Design the wheel that turns a rubber track round at the rear of a small crawler. Measure from the track's centre plane and the wheel's axis.

The track's inner face runs at 80 mm radius. Pairs of steel guide horns stand on it, 28 mm apart across the centre and 22 mm high. The fixed axle comes from the inboard side: 50 mm across up to a shoulder 45 inboard, then a 40 mm seat with a circlip groove 38 outboard. Two sealed 6208 bearings (40 × 80 × 18) sit against shoulder and circlip. A 50 × 80 × 8 lip seal goes inboard of them and an 80 × 8 end cap outboard.

The axle's larger head starts 66 inboard; outboard, stay inside the track edge at 115. Both track strands together pull 13 kN radially. It runs in mud and stones, with no care between hires. 400 a year.

The horns decide the shape. A central disc, 160 mm across and 22 mm wide, runs between them with 3 mm each side. The hub on both sides of it is 104 mm across, so it stays 6 mm below the horn tips.

Cast iron wears well against the track's steel links. A sand casting gives disc and hub in one piece round a core, and 400 a year does not pay for a die. The hub tapers to 100 mm at its ends so the pattern draws.

The hub is 110 mm long. This leaves 10 mm inboard of the bearings for the seal, and 17 mm outboard for circlip and cap. Its wall is still 10 mm at the ends.

The running surfaces, hub ends and bore are turned. The outer rings turn under the load, so their seats are bored 79.984 mm, a light press. A 74 mm waist between the seats gives the rings their shoulders.

CAD program (CadQuery, mm):

```python
"""Idler wheel."""

import cadquery as cq

LEAD_IN = 0.8
HUB_GRIP = 0.016  # M7 bore of a hub that turns with its outer rings
B6208 = (40, 80, 18)
END_R = 80
WHEEL_HALF = 55
REAR_HUB_D = 104
REAR_SEATS = (-45, 20)


def wheel_bore(half, seats, sizes):
    """Half the section of a bore with a seat for a bearing at each end."""
    seat, waist, first = (sizes[1] - HUB_GRIP) / 2, sizes[1] / 2 - 3, seats[0] + sizes[2]
    return cq.Workplane("XZ").polyline([
        (0, -half), (seat + LEAD_IN, -half), (seat, LEAD_IN - half), (seat, first), (waist, first),
        (waist, seats[1]), (seat, seats[1]), (seat, half - LEAD_IN), (seat + LEAD_IN, half), (0, half),
    ]).close()


IDLER_RIM = [(END_R, 11), (REAR_HUB_D / 2, 11), (REAR_HUB_D / 2 - 2, WHEEL_HALF), (0, WHEEL_HALF)]


def both_halves(corners):
    return cq.Workplane("XZ").polyline(corners + [(x, -z) for x, z in corners[::-1]]).close()


piece = (
    both_halves(IDLER_RIM)
    .revolve(360, (0, 0, 0), (0, 1, 0))
    # the roots where the hub meets the web
    .edges("%CIRCLE")
    .edges(cq.selectors.RadiusNthSelector(1))
    .fillet(3)
)
bore = wheel_bore(WHEEL_HALF, REAR_SEATS, B6208).revolve(360, (0, 0, 0), (0, 1, 0))

result = piece.cut(bore)
```
